A vineyard sprayer carries 230 litres of liquid in a removable cage. Origin: middle of the tank, z 0 at the top of its support pads.

- Cage inside: x ±390, y ±491, with corners cut at 35° to the ends; the end rails' centrelines stop at x ±255.
- Overhead tubes at z 357; a deck at z -63.
- Six bars across the floor, 152 mm apart; 132 mm is open between the middle two.
- Openings: 200 mm filler on top at y 230, with a flat for a 246 mm ring; 27 mm outlet facing down at x 215, y 0; 27 mm return in the right wall at y 160, z 52.
- It should drain to the last litre.
- Sun, copper and sulphur sprays, surging liquid.
- 50 a year, with little money for tooling.

HDPE withstands the sprays, but plain HDPE turns brittle in the sun, so the powder must be a UV-stabilised grade. Rotational moulding makes a large hollow body in one piece from a cheap mould. Welded sheet would need long seams that surging liquid works on.

The outside follows the cage with a 10 mm gap: 760 × 963 mm and 343 mm high. Walls are 5 mm, which gives about 233 litres. Vertical corners have 70 mm radii, top edges 40 and bottom edges 25, so the powder flows and builds an even wall.

A panel raised by 8 mm stiffens the top and gives the filler ring its flat. At z 351 it clears the tubes by 6 mm.

For draining, a sump 480 × 120 mm and 24 mm deep hangs between the middle two bars. Its sides slope at 45°, and the outlet sits in its floor.

The filler is routed and both ports are drilled after moulding. Between bars, 3.3 kPa of liquid bends the floor to only about 1 MPa.

The model, in CadQuery:

```python
"""Tank."""

import math
import cadquery as cq


def sin(degrees):
    return math.sin(math.radians(degrees))


def cos(degrees):
    return math.cos(math.radians(degrees))


def tan(degrees):
    return math.tan(math.radians(degrees))


HULL_TOP = 390
DECK_T = 3
GASKET_FITTED = 2
DECK_Z = HULL_TOP + GASKET_FITTED + DECK_T
TUBE = 20
RUNNER = dict(w=40, h=40, wall=4)
CAGE_X, CAGE_Y, CAGE_SIDE, CAGE_END, CAGE_ANGLE = 400, 490, 800, 510, 35
CAGE_CORNER = (CAGE_X - CAGE_END / 2) / cos(CAGE_ANGLE)
CAGE_HALF = CAGE_SIDE / 2 + CAGE_CORNER * sin(CAGE_ANGLE)
CAGE_Z = DECK_Z + RUNNER["h"] + TUBE / 2
TANK_GAP, TANK_H, TANK_WALL, TANK_PAD_T = 10, 343, 5, 3
TANK_CORNER_R, TANK_TOP_R, TANK_FOOT_R = 70, 40, 25
TANK_PANEL, TANK_RISE, TANK_RAMP = (560, 770), 8, 30
TANK_Z = CAGE_Z + TUBE / 2 + TANK_PAD_T
TANK_X = CAGE_X - TUBE / 2 - TANK_GAP
FILLER_Y = 720
FILLER_D = 200
WELL_X, WELL, WELL_R, WELL_DEPTH, WELL_BLEND = 30, (480, 120), 45, 24, 12  # a sump across the floor, between two floor bars
PORT_D = 27
OUTLET_AT = cq.Vector(215, CAGE_Y, TANK_Z - WELL_DEPTH)
JET_AT = cq.Vector(TANK_X, 650, 510)


def cage_plan():
    quarter = [(CAGE_END / 2, -CAGE_HALF), (CAGE_X, -CAGE_SIDE / 2), (CAGE_X, CAGE_SIDE / 2), (CAGE_END / 2, CAGE_HALF)]
    return quarter + [(-x, -y) for x, y in quarter]


def rounded(size, narrower, radius, at):
    """A rounded rectangle, drawn in by this much on every side."""
    sketch = cq.Sketch().rect(size[0] - 2 * narrower, size[1] - 2 * narrower).vertices().fillet(radius - narrower).reset()
    return sketch.moved(cq.Location(cq.Vector(*at)))


def tank_form(inset=0):
    """The tank's outside, or the face that lies this far within it."""
    form = (
        cq.Workplane("XY", origin=(0, 0, inset))
        .polyline(cage_plan())
        .close()
        .offset2D(-(CAGE_X - TANK_X + inset), "intersection")
        .extrude(TANK_H - 2 * inset)
        .edges("|Z")
        .fillet(TANK_CORNER_R - inset)
        .edges(">Z")
        .fillet(TANK_TOP_R - inset)
        .edges("<Z")
        .fillet(TANK_FOOT_R - inset)
    )

    # a raised panel stiffens the top
    panel = cq.Workplane("XY").placeSketch(
        rounded(TANK_PANEL, 0, 80, (0, 0, TANK_H - inset)),
        rounded(TANK_PANEL, TANK_RAMP, 80, (0, 0, TANK_H - inset + TANK_RISE)),
    ).loft()

    # the sump's walls slope at 45 degrees
    narrower = inset * tan(45 / 2)
    well = cq.Workplane("XY").placeSketch(
        rounded(WELL, narrower, WELL_R, (WELL_X, 0, inset)),
        rounded(WELL, WELL_DEPTH + narrower, WELL_R, (WELL_X, 0, inset - WELL_DEPTH)),
    ).loft()

    rim = cq.selectors.BoxSelector(
        (WELL_X - WELL[0] / 2 - 5, -WELL[1] / 2 - 5, inset - 2),
        (WELL_X + WELL[0] / 2 + 5, WELL[1] / 2 + 5, inset + 2),
        boundingbox=True,
    )
    return (
        form.union(panel)
        .union(well)
        .edges("<Z")
        .fillet(WELL_BLEND - inset)
        .edges(rim)
        .fillet(WELL_BLEND + inset)
    )


filler = (
    cq.Workplane("XY", origin=(0, FILLER_Y - CAGE_Y, TANK_H + TANK_RISE))
    .circle(FILLER_D / 2)
    .extrude(-2 * TANK_WALL)
)
jet = (
    cq.Workplane("YZ", origin=(TANK_X, JET_AT.y - CAGE_Y, JET_AT.z - TANK_Z))
    .circle(PORT_D / 2)
    .extrude(-2 * TANK_WALL)
)
outlet = (
    cq.Workplane("XY", origin=(OUTLET_AT.x, 0, -WELL_DEPTH))
    .circle(PORT_D / 2)
    .extrude(2 * TANK_WALL)
)

result = tank_form().cut(tank_form(TANK_WALL)).cut(filler).cut(jet).cut(outlet)
```
